A helicopter drone's gearbox stands on a plate that leans with the mast, while the frame below is level. This part fills the gap under each rear corner of the plate.

- Below: the level top of an aluminium box tube, 30 mm wide with 2 mm walls. The joint to it is permanent.
- Above: the underside of an 8 mm plate, rising 3.5 degrees toward the tail. At the fixing point it is 40.3 mm above the tube.
- The plate has an 11 mm hole there, for an M10 x 20 screw put in from above. The gearbox must come off for overhaul.
- Load: 1.9 kN upward from rotor lift at 2.5 g. Allow 4 kN to cover the rotors' tilting moments.
- Two per machine, 48 a year.

A solid block is the simplest thing that can be welded below and threaded above. It is sawn from 30 x 40 mm 6061-T6 bar, with the 30 mm side across the tube so that it matches the tube's width, and the 40 mm side along it for more weld.

The block stands parallel to the mast. Its top cut is then square and lies flat under the plate, and the M10 thread runs straight in. Only the bottom cut is bevelled, by 3.5 degrees, to sit on the level tube. Along its axis the foot is 40.4 mm long.

The thread is 16 mm deep and its core hole 19 mm, which leaves about 21 mm of solid metal above the weld. The screw reaches 12 mm into it. At 4 kN the thread shears at about 4,000 / (0.5 x π x 10 x 12) = 21 MPa.

The part in build123d (millimetres):

```python
"""Tall foot. x runs down its axis from the middle of the threaded top, y across the tube, z toward the tail."""

import math
from build123d import *

PITCH = {3: 0.5, 4: 0.7, 5: 0.8, 6: 1, 8: 1.25, 10: 1.5, 12: 1.75}
TRANSOM_FOOT = (1060, 0, 757)
TRANSOM_LEAN = 20
FIN_TUBE = {"type": "box", "w": 35, "h": 20, "wall": 1.5, "r": 0.3}
FIN_SPARS = {"upper fin spar": (700, 56), "lower fin spar": (350, -68)}  # length, rise in degrees
LOWER_HUB_AT = (5, 0, 1515)
MAST_LEAN = 3.5
APEX = -410
CASE_H = 112
COVER_T = 8
MOUNT_T = 8
MOUNT_FEET = (-112, 105)
BOX, BOX_WALL, TRUSS_Y, LOWER_Z, UPPER_Z = 30, 2, 150, 705, 985
LOWER_X, UPPER_FRONT = (-1230, 630), -1560
BRACE_D, BRACE_WALL, BRACE_ANGLE = 25, 1.5, 47
BOOM_STRUT_X, BOOM_STRUT_ANGLE = 920, 35
FOOT_L = 40
FOOT_THREAD = 16
FRONT_SOCKET, REAR_SOCKET = (-1155, 669), (540, 652)  # x, z
SOCKET_D = 40
SOCKET_WALL = 2.3
SOCKET_L = {FRONT_SOCKET: 272, REAR_SOCKET: 360}
SADDLE_W = 24
LINER_T = 3
POD_AT = (60, 0, 320)
POD_SIZE = (900, 430, 320)
POD_LID_T = 3
HANGER_X = (-205, 255)
HANGER_Y = 130
HANGER_D = 25
HANGER_END = 590
CLEVIS_EYE = 19
JAM_NUT_Z, JAM_NUT_H, HANGER_BORE = 14, 8.4, 11
SLEEVE_D = 10
DOWN = (Align.CENTER, Align.CENTER, Align.MAX)


def drilled(places, d, depth):
    with Locations(*places):
        Cylinder(d / 2, depth, align=DOWN, mode=Mode.SUBTRACT)


def tapped(places, d, depth):
    """Blind threads, each with the end of its core hole."""
    drilled(places, d, depth)
    drilled(places, d - PITCH[d], depth + 2 * PITCH[d])


def facing(point, way, x_dir=None):
    return Plane(origin=point, x_dir=x_dir, z_dir=way).location


MAST = Location(LOWER_HUB_AT, (0, -MAST_LEAN, 0))
CASE_BOTTOM = APEX - CASE_H / 2
MOUNT_H = CASE_BOTTOM - COVER_T - MOUNT_T
TRANSOM = Plane(TRANSOM_FOOT, x_dir=(0, 1, 0), z_dir=(math.cos(math.radians(TRANSOM_LEAN)), 0, -math.sin(math.radians(TRANSOM_LEAN))))
INNER_Y = TRUSS_Y - BOX / 2
FLOOR_Z = LOWER_Z + BOX / 2
DECK_Z = UPPER_Z + BOX / 2
POST_L = UPPER_Z - LOWER_Z - BOX
BOOM_STRUT_WAY = Vector(1, 0, 0).rotate(Axis.Y, -BOOM_STRUT_ANGLE)
BOX_TUBE, BRACE_TUBE = {"type": "box", "w": BOX, "h": BOX, "wall": BOX_WALL, "r": 0.3}, {"type": "tube", "d": BRACE_D, "wall": BRACE_WALL}
SOCKET_TUBE = {"type": "tube", "d": SOCKET_D, "wall": SOCKET_WALL}


def to_transom(start, way):
    return (TRANSOM.origin - Vector(start)).dot(TRANSOM.z_dir) / Vector(way).dot(TRANSOM.z_dir)


def foot_top(u):
    return (MAST * Pos(u, 0, MOUNT_H)).position


def foot_length(u):
    return (foot_top(u).Z - DECK_Z) / math.cos(math.radians(MAST_LEAN))


SAWN = {
    "lower longeron": (BOX_TUBE, LOWER_X[1] - LOWER_X[0], 0, 0),
    "upper longeron": (BOX_TUBE, to_transom((UPPER_FRONT, 0, UPPER_Z), (1, 0, 0)), 0, TRANSOM_LEAN),
    "post": (BOX_TUBE, POST_L, 0, 0),
    "cross tube": (BOX_TUBE, 2 * INNER_Y, 0, 0),
    "brace": (BRACE_TUBE, POST_L / math.cos(math.radians(BRACE_ANGLE)), -BRACE_ANGLE, -BRACE_ANGLE),
    "boom strut": (BRACE_TUBE, to_transom((BOOM_STRUT_X, 0, DECK_Z), BOOM_STRUT_WAY), BOOM_STRUT_ANGLE - 90, BOOM_STRUT_ANGLE + TRANSOM_LEAN),
    "short foot": ({"type": "rect", "w": BOX, "h": FOOT_L}, foot_length(MOUNT_FEET[0]), 0, MAST_LEAN),
    "tall foot": ({"type": "rect", "w": BOX, "h": FOOT_L}, foot_length(MOUNT_FEET[1]), 0, MAST_LEAN),
    "hanger post": ({"type": "round", "d": HANGER_D}, FLOOR_Z - BOX - HANGER_END, 0, 0),
    "front skid socket": (SOCKET_TUBE, SOCKET_L[FRONT_SOCKET], 0, 0),
    "skid socket": (SOCKET_TUBE, SOCKET_L[REAR_SOCKET], 0, 0),
    "saddle liner": ({"type": "tube", "d": SOCKET_D + 2 * LINER_T, "wall": LINER_T}, SADDLE_W, 0, 0),
    "crush sleeve": ({"type": "tube", "d": SLEEVE_D, "wall": 2}, BOX, 0, 0),
    "fin spacer": ({"type": "tube", "d": SLEEVE_D, "wall": 2}, FIN_TUBE["w"], 0, 0),
    **{name: (FIN_TUBE, length, 0, 0) for name, (length, _) in FIN_SPARS.items()},
}
SAWN_START = facing((0, 0, 0), (-1, 0, 0))


def sawn(name):
    stock, length, start, end = SAWN[name]
    with BuildPart(mode=Mode.PRIVATE) as bar:
        with BuildSketch(Plane.YZ.offset(-BOX)):
            for wall, mode in ((0, Mode.ADD), (stock.get("wall"), Mode.SUBTRACT))[: 1 + ("wall" in stock)]:
                Circle(stock["d"] / 2 - wall, mode=mode) if "d" in stock else Rectangle(stock["w"] - 2 * wall, stock["h"] - 2 * wall, mode=mode)
        extrude(amount=length + 2 * BOX)
        for x, bevel, keep in ((0, start, Keep.TOP), (length, end, Keep.BOTTOM)):
            split(bisect_by=Plane((x, 0, 0), z_dir=Vector(1, 0, 0).rotate(Axis.Y, bevel)), keep=keep)
    return bar.part


POD, POD_TOP = Pos(POD_AT) * Rot(0, -MAST_LEAN, 0), POD_SIZE[2] / 2
EYE_SHIFT = (POD_TOP + POD_LID_T + CLEVIS_EYE) * math.tan(math.radians(MAST_LEAN))
CLEVIS_AT = [Pos((x - POD_AT[0]) / math.cos(math.radians(MAST_LEAN)) + EYE_SHIFT, side * HANGER_Y, 0) for x in HANGER_X for side in (-1, 1)]
EYE_AT = [POD * at * Pos(0, 0, POD_TOP + POD_LID_T + CLEVIS_EYE) * Rot(0, MAST_LEAN, 0) for at in CLEVIS_AT]
SAWN |= {name: ({"type": "tube", "d": HANGER_D, "wall": (HANGER_D - HANGER_BORE) / 2}, HANGER_END - eye.position.Z - JAM_NUT_Z - JAM_NUT_H, 0, 0)
         for name, eye in (("front hanger sleeve", EYE_AT[0]), ("rear hanger sleeve", EYE_AT[2]))}
name = "tall foot"
depth = FOOT_THREAD

with BuildPart() as bar:
    add(sawn(name))
    tapped([SAWN_START], 10, depth)

result = bar.part
```
